- What it does: covers a service opening at the back of a robot's cylindrical turret, and can be taken off by hand tools.
- Datum: the turret's axis and the lower edge of its drum.
- Seat: a milled cylinder of radius 102, from the lower edge up to 83 mm, 33° to each side of the middle.
- Opening in it: 72 mm wide, from 28 to 66 mm up.
- Drum surface round the seat: radius 103.4 at the bottom, 104.8 at the top. The hatch should lie about flush.
- Gasket on the seat: 0.8 mm when squeezed.
- 5 mbar inside, paint mist and solvent outside.
- Yearly need: 400.

The hatch has to follow a cylinder, yet carries almost no load. So it is thin sheet: 1.5 mm DC01, cut flat by laser with its holes, rolled, deburred and painted.

Its inner radius is the seat plus the gasket, 102 + 0.8 = 102.8 mm. The outside is then at 104.3 mm, between the drum's 103.4 and 104.8, so it lies nearly flush.

It spans 32° to each side and runs from 4 to 82 mm above the drum's edge, which keeps 1 mm and 1° inside the seat. That covers the opening by 18 mm at the sides, 24 mm below and 16 mm above. Four Ø4.5 holes for M4 screws stand in this margin, at ±28° and at 11 and 72 mm.

The model, in CadQuery:

```python
"""Hatch. The turret's axis is z, and the lower edge of its drum lies at z = 132; the middle of the hatch faces -y."""

import math
import cadquery as cq

GASKET = 0.8
HATCH_SEAT_R, HATCH_T, HATCH_HALF, HATCH_FROM, HATCH_TO = 102, 1.5, 32, 136, 214
CLEARANCE = {3: 3.4, 4: 4.5, 5: 5.5, 6: 6.6, 8: 9}


def polar(r, degrees):
    return r * math.cos(math.radians(degrees)), r * math.sin(math.radians(degrees)), 0


r = HATCH_SEAT_R + GASKET
thickness = HATCH_T

piece = (
    cq.Workplane(cq.Plane((0, 0, 0), polar(1, -90 - HATCH_HALF), polar(1, 180 - HATCH_HALF)))
    .moveTo(r, HATCH_FROM)
    .rect(thickness, HATCH_TO - HATCH_FROM, centered=False)
    .revolve(2 * HATCH_HALF, (0, 0, 0), (0, 1, 0))
)

# Hatch screws
for z in (HATCH_FROM + 7, HATCH_TO - 10):
    for a in (-118, -62):
        hole = (
            cq.Workplane(cq.Plane((0, 0, z), (0, 0, 1), polar(1, a)))
            .circle(CLEARANCE[4] / 2)
            .extrude(r + thickness + 1)
        )
        piece = piece.cut(hole)

result = piece
```
